The moving stem of an adjustable floor support joins its head to a nut that stands on a fixed tube. Datum: the underside of the head plate, z up.

- The head plate is 3 mm steel with a 15 mm hole on the axis; its underside is flat to 21 mm radius. The two are joined, and nothing may stand above the plate.
- Takes an M16 × 2 nut, 12 mm high.
- The nut stands on the tube's end, which is between 24 mm and 83 mm below the datum as the height is set.
- The tube has a 16.2 mm bore and is 89.5 mm deep. At least 30 mm of this part must stay in it.
- Loads: 16 kN axial, or 3.5 kN on the head at up to 37 mm off the axis.
- Indoor, occasional damp; 400,000 a year.

The highest setting asks for 83 + 30 = 113 mm below the head, and the lowest allows 24 + 89.5 = 113.5 mm. I take 113 mm.

The thread must reach 12 mm below the datum for the nut at its lowest setting. That leaves 9 mm for a collar and 3 mm for thread run-out. The collar is 40 mm across, inside the plate's flat, with a 3 mm rim and a cone below it. It props the plate, and its rim takes the weld. A 14.7 mm spigot centres the plate and ends flush.

These shapes suit cold heading and thread rolling from 23MnB4 wire. The rod is then quenched and tempered to class 8.8, before it is welded to the plate. Zinc plating follows welding.

Off-centre load is the weak point. At the full 37 mm, the thread's root sees 3500 × 37 / 244 + 3500 / 144 = 555 MPa. Cold working alone would give class 5.8, whose 400 MPa yield this load exceeds by 39%. Tipping of the head should bring the load inward, and 25 mm gives 383 MPa, but I can't count on that. Hence class 8.8: its 640 MPa yield is 15% above the stress at the full 37 mm. The weld must stay at the collar's rim, so that its heat doesn't soften the thread. This needs a load test, on welded rods.

The part in OpenSCAD (millimetres):

```openscad
// Rod. M16 stud with a collar, and a spigot that ends flush in the head plate; the collar's top is z = 0.

$fn = 96;

HEAD_T = 3;
THREAD_D = 16;  // rolled, then quenched and tempered to class 8.8
PITCH = 2;
BLANK_D = THREAD_D - 0.65 * PITCH;
ROD_L = 113;
ROD_RUNOUT = 3;
ROD_CHAMFER = 1.5;
COLLAR_D = 40;  // props the head plate; headed like an M16 coach bolt
COLLAR_RIM = 3;
COLLAR_T = 9;
ROD_TOP = [
    [BLANK_D / 2, -COLLAR_T],
    [COLLAR_D / 2, -COLLAR_RIM],
    [COLLAR_D / 2, 0],
    [BLANK_D / 2, 0],
    [BLANK_D / 2, HEAD_T],
    [0, HEAD_T]
];

module rod() {
    rotate_extrude()
        polygon(concat([
            [0, -ROD_L],
            [THREAD_D / 2 - ROD_CHAMFER, -ROD_L],
            [THREAD_D / 2, ROD_CHAMFER - ROD_L],
            [THREAD_D / 2, -COLLAR_T - ROD_RUNOUT],
            [BLANK_D / 2, -COLLAR_T - ROD_RUNOUT]
        ], ROD_TOP));
}

rod();
```
